This is the outer half of a prosthetic finger, from the middle joint to the fingertip. The joint's axis is the datum, x toward the tip, y toward the back.

It turns through 101° on a 3.5 mm pin, in a window 10.4 mm wide in the inner segment. When shut, it must stop on that segment's flats, 6.2 mm from the axis. A steel link 1.5 mm thick drives it through a 2.01 mm pin, 10 mm long, at (4.5, -8.5); that pin must sit tight. The link's other pin stands in the knuckle's housing, 11 mm from the knuckle's axis and 8° above x when the finger is straight. The knuckle lies 40 mm behind the joint and turns through 90°. Round the joint lies a spring on a sleeve, 6 mm wide and reaching 4.6 mm from the axis, with one 8 mm leg that bears on your part at 20° below x.

The palm side carries a replaceable soft pad, held at its root by one M1.6 screw. Fingers stand 20 mm apart; keep within 48 mm of the joint.

A heavy bag can pull with 87.5 N, 15 mm out from the joint. Sweat and knocks. 600 a year.

Powder-printed PA12 gives the finger's shape, the joint and the pad's seat in one light piece without a mould. The holes that matter are sized afterwards.

The bag's moment is 87.5 × 15 = 1310 N mm. The link's lever is at least 6.1 mm, so its pin carries up to 215 N. A lug 10 mm wide fits the window with 0.2 mm each side. A 1.8 mm slot for the link leaves 8.2 mm of pin in nylon, which gives 215 / (2 × 8.2) = 13 MPa. The pin's hole is 1.95 mm, so it grips. The joint's hole is 3.6 mm and turns freely.

The lug is hollowed 6.1 mm wide for the spring, with a groove for its leg. A shoulder behind the skin is cut at the angle at which it meets the flats when shut.

The pad is pushed over a dovetail rib, 3 mm wide at its root and 2 mm high, so a single screw in a melted-in insert is enough. The tip ends 43.2 mm out along x, which is 45.5 mm from the joint's axis, with a shallow nail on its back.

CAD program (build123d, mm):

```python
"""Tip segment."""

import functools
import math
from bisect import bisect
from itertools import accumulate
from build123d import *

KNUCKLE_RANGE = 90
FIRST_LENGTH = {"long": 40, "short": 34.5}
SLOT_W = 1.8
ANCHOR_R, ANCHOR_ANGLE, LINK_PIN = 11, 8, (4.5, -8.5)
PIN_D = 2
PIN_PRESS = 0.05
JOINT_PIN_D = 3.5
TIP_PLAY = 0.1
SPRING_WIRE = 0.7
SPRING_R = 4.2
SPRING_LEG = 8
SPRING_LEAN = 20
SPRING_SEAT = SPRING_R + SPRING_WIRE / 2
SPRING_ROOM = 3.05
LUG_HALF = 5
LUG_R = 5.5
LUG_EYE_R = 2.6
LUG_HOLE_AT, LUG_HOLE_D, LUG_HOLE_DEPTH = (5, -4.2), 1.6, 0.8
SHOULDER_X = 6.2
TIP_ROWS = {
    "long": [(4, -9, 5.8, 8, 3, 3.8), (15, -12, 3, 7.5, 2.8, 3), (25, -15.4, -1, 7.4, 2.6, 2.7), (34, -17.4, -5.6, 7.3, 2.5, 2.7), (43.2, -17.8, -9.8, 7, 2.4, 2.6)],
    "short": [(4, -9, 5.8, 8.1, 3, 3.8), (13, -11, 4, 7.8, 2.8, 3), (21, -13, 1.6, 7.6, 2.6, 2.7), (30, -14.2, -2.2, 7.5, 2.5, 2.7), (39, -14.2, -5.8, 7.2, 2.4, 2.6)],
}
TIP_DOME, RELIEF_DEPTH = 7, 0.3
PAD_SEATS = {"long": ((15.2, -7.4), -14, 30), "short": ((14.8, -6.6), -10, 26)}
PAD_TAB_R = 3
PAD_TAB_BLEND = 2
PAD_RIB = (5, 3, 2)
PAD_DOVETAIL = 10
NAILS = {"long": (36.5, 15, 10), "short": (33, 13, 10), "thumb": (84, 21, 15)}
THUMB_SEAM = 47
THUMB_TIP_ROWS = [(THUMB_SEAM + 0.2, -7.4, 16.1, 11.5, 2.4, 2.3), (61, -8.4, 16.8, 11.6, 2.4, 2.3), (72, -7.8, 13.2, 11.2, 2.3, 2.5), (83, -5.2, 9.6, 10, 2.2, 2.7), (93, -2.4, 6.4, 8.6, 2.1, 2.6)]


def polar(radius, degrees, centre=(0, 0)):
    return (centre[0] + radius * math.cos(math.radians(degrees)), centre[1] + radius * math.sin(math.radians(degrees)))


def turned(point, degrees):
    return polar(math.hypot(*point), math.degrees(math.atan2(point[1], point[0])) + degrees)


def section(x, y0, y1, z0, z1, under, over, mid):
    """The outline across X at x, widest at y = mid; a fullness of 2 is an ellipse, 6 is nearly square."""
    edges = []
    for high, power in ((y1 - mid, over), (y0 - mid, under)):
        turns = [k * math.pi / 400 for k in range(401)]
        fine = [Vector(x, mid + high * (abs(math.sin(t)) ** (2 / power) if 0 < k < 400 else 0),
                       (z0 + z1) / 2 + (z1 - z0) / 2 * math.copysign(abs(math.cos(t)) ** (2 / power), math.cos(t))) for k, t in enumerate(turns)]
        run = [0, *accumulate((b - a).length for a, b in zip(fine, fine[1:]))]
        spots = [(bisect(run, s := run[-1] * k / 12) - 1, s) for k in range(1, 12)]
        points = [fine[0], *(fine[i] + (fine[i + 1] - fine[i]) * ((s - run[i]) / (run[i + 1] - run[i])) for i, s in spots), fine[-1]]
        ways = [Vector(0, way * high, 0).normalized() * (run[-1] / 12) for way in (1, -1)]
        edges.append(Edge.make_spline(points, ways, parameters=list(range(13)), scale=False))
    return Wire(edges)


def evened(rows, count):
    """Rows at even steps, on curves that pass through the given ones and never overshoot them."""
    steps = [math.hypot(b[0] - a[0], max(abs(v - u) for u, v in zip(a[1:5], b[1:5]))) for a, b in zip(rows, rows[1:])]
    rates = [[(v - u) / h for u, v in zip(a, b)] for a, b, h in zip(rows, rows[1:], steps)]
    slopes = [rates[0], *([2 * p * q / (p + q) if p * q > 0 else 0 for p, q in zip(a, b)] for a, b in zip(rates, rates[1:])), rates[-1]]
    out = []
    for i in range(count):
        s, k = i * sum(steps) / (count - 1), 0
        while k < len(steps) - 1 and s > steps[k]:
            s, k = s - steps[k], k + 1
        t, h = s / steps[k], steps[k]
        out.append([(1 + 2 * t) * (1 - t) ** 2 * a + t * (1 - t) ** 2 * h * p + t * t * (3 - 2 * t) * b + t * t * (t - 1) * h * q
                    for a, b, p, q in zip(rows[k], rows[k + 1], slopes[k], slopes[k + 1])])
    return out


def skin(rows, wall=0, mid=None):
    """Full rows of a limb that is the same on both sides; with wall, of what lies that far under its skin."""
    return [(x, y0 + wall, y1 - wall, wall - half, half - wall, under, over, (y0 + y1) / 2 if mid is None else mid) for x, y0, y1, half, under, over in rows]


END_STEPS = (0.12, 0.25, 0.4, 0.55, 0.7, 0.82, 0.92, 0.98)


def domed(rows, depth, wall=0):
    """The rows with their last end closed as a dome of that depth."""
    fine, end = evened(rows, 60), rows[-1][0] - math.copysign(wall, depth)
    depth -= math.copysign(wall, depth)
    cap = []
    for f in END_STEPS[::-1]:
        x = end - depth * (1 - math.sqrt(1 - f * f))
        a, b = next((a, b) for a, b in zip(fine, fine[1:]) if (a[0] - x) * (b[0] - x) <= 0)
        _, y0, y1, z0, z1, under, over, mid = (u + (v - u) * (x - a[0]) / (b[0] - a[0]) for u, v in zip(a, b))
        cap.append((x, mid + (y0 - mid) * f, mid + (y1 - mid) * f, z0 * f, z1 * f, under, over, mid))
    return [r for r in rows if (end - r[0]) / depth > 1.05] + cap


def lofted(rows, count=22, at=Plane.XY):
    return Solid.make_loft([at * section(*r) for r in evened(rows, count)])


@functools.cache
def tip_skin(size, wall=0):
    return lofted(domed(skin(THUMB_TIP_ROWS if size == "thumb" else TIP_ROWS[size], wall), TIP_DOME + 2 * (size == "thumb"), wall))


def polygon(points, plane=Plane.XY):
    """A flat outline whose face looks along the plane's z."""
    turning = sum(a[0] * b[1] - a[1] * b[0] for a, b in zip(points, [*points[1:], points[0]]))
    return plane * Face(Wire.make_polygon([(*p, 0) for p in (points if turning > 0 else points[::-1])]))


def rectangle(x0, x1, y0, y1, plane=Plane.XY):
    return polygon([(x0, y0), (x1, y0), (x1, y1), (x0, y1)], plane)


def circle(d, centre=(0, 0), plane=Plane.XY):
    return plane * Face(Wire.make_circle(d / 2, Plane(origin=(*centre, 0))))


ANCHOR = polar(ANCHOR_R, ANCHOR_ANGLE)


def link_length(size):
    return math.dist(ANCHOR, (FIRST_LENGTH[size] + LINK_PIN[0], LINK_PIN[1]))


def linkage(size, flexion):
    """The middle joint's angle, and the link's direction, at that flexion of the knuckle."""
    (x, y), length, crank = turned(ANCHOR, flexion), FIRST_LENGTH[size], math.hypot(*LINK_PIN)
    reach = math.hypot(x - length, y)
    toward = math.degrees(math.atan2(y, x - length) + math.acos((reach**2 + crank**2 - link_length(size) ** 2) / (2 * reach * crank)))
    pin = polar(crank, toward, (length, 0))
    return (math.degrees(math.atan2(LINK_PIN[1], LINK_PIN[0])) - toward + 90) % 360 - 90, math.degrees(math.atan2(pin[1] - y, pin[0] - x)) - flexion


def pad_plane(size):
    """The pad's seat, from its screw toward the fingertip; it looks out of the pad's side."""
    (x, y), slope, _ = PAD_SEATS[size]
    return Plane(origin=(x, y, 0), x_dir=(*polar(1, slope), 0), z_dir=(*polar(1, slope - 90), 0))


def pad_outline(size):
    with BuildSketch() as outline:
        with Locations((20.5, 0)):
            RectangleRounded(40, 19, 8)
        Circle(PAD_TAB_R)
        fillet([outline.vertices().sort_by_distance((0, side * PAD_TAB_R, 0))[0] for side in (1, -1)], PAD_TAB_BLEND)
    return pad_plane(size) * outline.sketch.face()


def pad_rib(size):
    """The dovetail on the seat, over which the pad is pushed."""
    start, width, height = PAD_RIB
    end = PAD_SEATS[size][2] - 10
    with BuildPart() as rib:
        with BuildSketch(pad_plane(size)):
            with Locations(((start + end) / 2, 0)):
                SlotOverall(end - start, width)
        extrude(amount=height, taper=-PAD_DOVETAIL)
    return rib.part


def relief(size, outline):
    """A shallow mark of that outline in a tip's skin."""
    with BuildPart() as mark:
        extrude(outline, amount=12)
        add(tip_skin(size, RELIEF_DEPTH), mode=Mode.SUBTRACT)
    return mark.part


def nail(size, plane):
    """The nail's outline, raised from a plane that lies inside the tip and looks toward its back."""
    x, length, width = NAILS[size]
    with BuildSketch(plane) as outline:
        with Locations((x - plane.origin.X, 0)):
            RectangleRounded(length, width, width * 0.42)
    return relief(size, outline.sketch)


def tip_lug():
    """The lug of a tip, round the middle joint and the link's pin."""
    toward = math.degrees(math.atan2(LINK_PIN[1], LINK_PIN[0])) - math.degrees(math.acos((LUG_R - LUG_EYE_R) / math.hypot(*LINK_PIN)))
    with BuildSketch() as lug:
        with BuildLine():
            ThreePointArc(polar(LUG_R, 86), polar(LUG_R, 170), polar(LUG_R, toward))
            Line(polar(LUG_R, toward), polar(LUG_EYE_R, toward, LINK_PIN))
            ThreePointArc(polar(LUG_EYE_R, toward, LINK_PIN), polar(LUG_EYE_R, -105, LINK_PIN), polar(LUG_EYE_R, -72, LINK_PIN))
            Polyline(polar(LUG_EYE_R, -72, LINK_PIN), (10, -9), (10, 3), polar(LUG_R, 86))
        make_face()
    return lug.sketch.face()


def tip_segment(size):
    lean = linkage(size, KNUCKLE_RANGE)[0] - 90
    with BuildPart() as tip:
        add(tip_skin(size))
        extrude(polygon([turned(p, lean) for p in ((SHOULDER_X, -15), (SHOULDER_X, 10), (-5, 10), (-5, -15))]), amount=10, both=True, mode=Mode.SUBTRACT)
        extrude(tip_lug(), amount=LUG_HALF, both=True)
        extrude(pad_outline(size), amount=12, mode=Mode.SUBTRACT)
        add(pad_rib(size))
        extrude(circle(2.6, plane=pad_plane(size)), amount=-4, mode=Mode.SUBTRACT)
        add(nail(size, -pad_plane(size).offset(-2.6)), mode=Mode.SUBTRACT)
        extrude(rectangle(-LUG_R, SPRING_SEAT + 0.3, -LUG_R - 0.1, 7), amount=SPRING_ROOM, both=True, mode=Mode.SUBTRACT)
        extrude(rectangle(0, SPRING_LEG + 1, SPRING_SEAT - 1.6, SPRING_SEAT, Plane.XY.rotated((0, 0, -SPRING_LEAN))), amount=-SPRING_ROOM, mode=Mode.SUBTRACT)  # room for the spring's leg
        extrude(polygon([(-6, -3), (5, -3), (7.2, -6), (7.2, -12), (-6, -12)]), amount=SLOT_W / 2, both=True, mode=Mode.SUBTRACT)
        extrude(circle(JOINT_PIN_D + TIP_PLAY), amount=LUG_HALF, both=True, mode=Mode.SUBTRACT)
        extrude(circle(PIN_D - PIN_PRESS, LINK_PIN), amount=LUG_HALF, both=True, mode=Mode.SUBTRACT)
        for side in (1, -1):
            extrude(circle(LUG_HOLE_D, LUG_HOLE_AT, Plane.XY.offset(side * LUG_HALF)), amount=-side * LUG_HOLE_DEPTH, mode=Mode.SUBTRACT)
    return tip.part


@functools.cache
def make_tip_segment():
    return tip_segment("long")


result = make_tip_segment()
```
